The arms of a drone fold by hand. Each swings on a steel pin through an 8 mm thick aluminium tongue, between two ears of an aluminium fork. A pair of these parts, one from each side, guides the pin and centres the tongue.

- Pin: 4.96 mm diameter.
- Tongue: 7 mm hole with 0.3 mm chamfers at both mouths.
- Ears: 18 mm apart inside, with round noses of 4.5 mm radius about the pin.
- Springs press the ears together with 400 N. The friction should give about 0.7 N m, to slow a falling arm.
- In flight the pin presses on the pair with about 310 N.
- It must stay in the tongue when the pin is drawn.
- Rain and dust; no lubrication.
- 3,600 a year.

Dry sliding against steel and aluminium points to acetal. The part is round and small, so it is turned and bored from rod in one chucking, and its thrust face is faced in a second.

The stem is 7.06 mm across, a 0.06 mm press in the tongue, with a 0.3 mm lead-in. It is 3.9 mm long, so two stems meet with 0.2 mm to spare. The pin's 310 N on 5 x 7.8 mm gives 8 MPa. The 5.06 mm bore leaves 0.1 mm for the pin, more than the press can close.

The collar fills the space to the ear: 4.97 mm of the 5 mm available. Its 9 mm diameter matches the ear's nose and sets the drag. With a mean radius of 3.5 mm and friction of 0.25, two faces give 2 x 400 x 0.25 x 0.0035 = 0.7 N m.

The part in CadQuery (millimetres):

```python
"""Hinge bush."""

import cadquery as cq

LEAD_IN = 0.3
PIN_D = 5
TONGUE_T = 8
BUSH_D, BUSH_FLANGE, BUSH_PLAY, BUSH_END_PLAY = 7, 9, 0.06, 0.03
FORK_GAP = 18

BUSH_BORE, BUSH_SEAT, BUSH_L, BUSH_COLLAR = PIN_D + BUSH_PLAY, BUSH_D / 2 + 0.03, TONGUE_T / 2 - 0.1, (FORK_GAP - TONGUE_T) / 2 - BUSH_END_PLAY
BUSH = [(BUSH_SEAT - LEAD_IN, BUSH_L), (BUSH_SEAT, BUSH_L - LEAD_IN), (BUSH_SEAT, 0), (BUSH_FLANGE / 2, 0), (BUSH_FLANGE / 2, -BUSH_COLLAR)]

bush = (
    cq.Workplane("XZ")
    .polyline([(BUSH_BORE / 2, BUSH_L), *BUSH, (BUSH_BORE / 2, -BUSH_COLLAR)])
    .close()
    .revolve(360, (0, 0), (0, 1))
)

result = bush
```
